Background: a robot's boom lengthens by 300 mm when a steel tube slides out of its open front end. This part guides the sliding tube there.

What it must meet:
1. Boom: drawn steel tube, 40 mm outside, 34 mm bore, used without machining.
2. Sliding tube: drawn steel, zinc plated, 30 mm outside, also unmachined, moving at 13 mm/s.
3. Worst side load 3.8 kN, with the tube run right out.
4. It stays in the boom as the tube moves both ways, and can't be drawn inward.
5. Rain and grit reach it, and nobody will oil it regularly.
6. No more than 5 mm may stand out ahead of the boom's end.
7. 20 a year.

Only 2 mm of radius lies between the tubes, so the guide is a thin sleeve. I turn it from hollow phosphor bronze bar, which carries load in a thin wall and runs on steel with little grease.

The bore is 30.25 mm, because the sliding tube is used as drawn and needs that play. The outside is 33.75 mm, 0.25 mm under the boom's bore, and adhesive fills the gap. The wall comes to 1.75 mm.

The sleeve reaches 40 mm into the boom. With the flange the bore is 43 mm long, so 3.8 kN gives a mean pressure of 3,800 / (30 × 43) = 2.9 MPa, low for bronze. The flange is 3 mm thick and as wide as the boom. It stops against the tube's end, so the bush can't be pulled inward even if the glue lets go. The mouth is chamfered to lead the tube in.

The model, in CadQuery:

```python
"""Nose bush."""

import cadquery as cq

LEAD_IN = 0.5
BOOM_D = 40
BOOM_WALL = 3
SLIDE_D = 30
NOSE_BUSH_L = 40
NOSE_BUSH_FLANGE = 3
SLIDE_PLAY = 0.25

bore, seat = SLIDE_D + SLIDE_PLAY, BOOM_D - 2 * BOOM_WALL - SLIDE_PLAY

result = (
    cq.Workplane("XZ")
    .polyline([
        (bore / 2, -NOSE_BUSH_L),
        ((seat - 1) / 2, -NOSE_BUSH_L),
        (seat / 2, LEAD_IN - NOSE_BUSH_L),
        (seat / 2, 0),
        (BOOM_D / 2, 0),
        (BOOM_D / 2, NOSE_BUSH_FLANGE),
        ((bore + 1) / 2, NOSE_BUSH_FLANGE),
        (bore / 2, NOSE_BUSH_FLANGE - LEAD_IN),
    ])
    .close()
    .revolve(360, (0, 0, 0), (0, 1, 0))
)
```
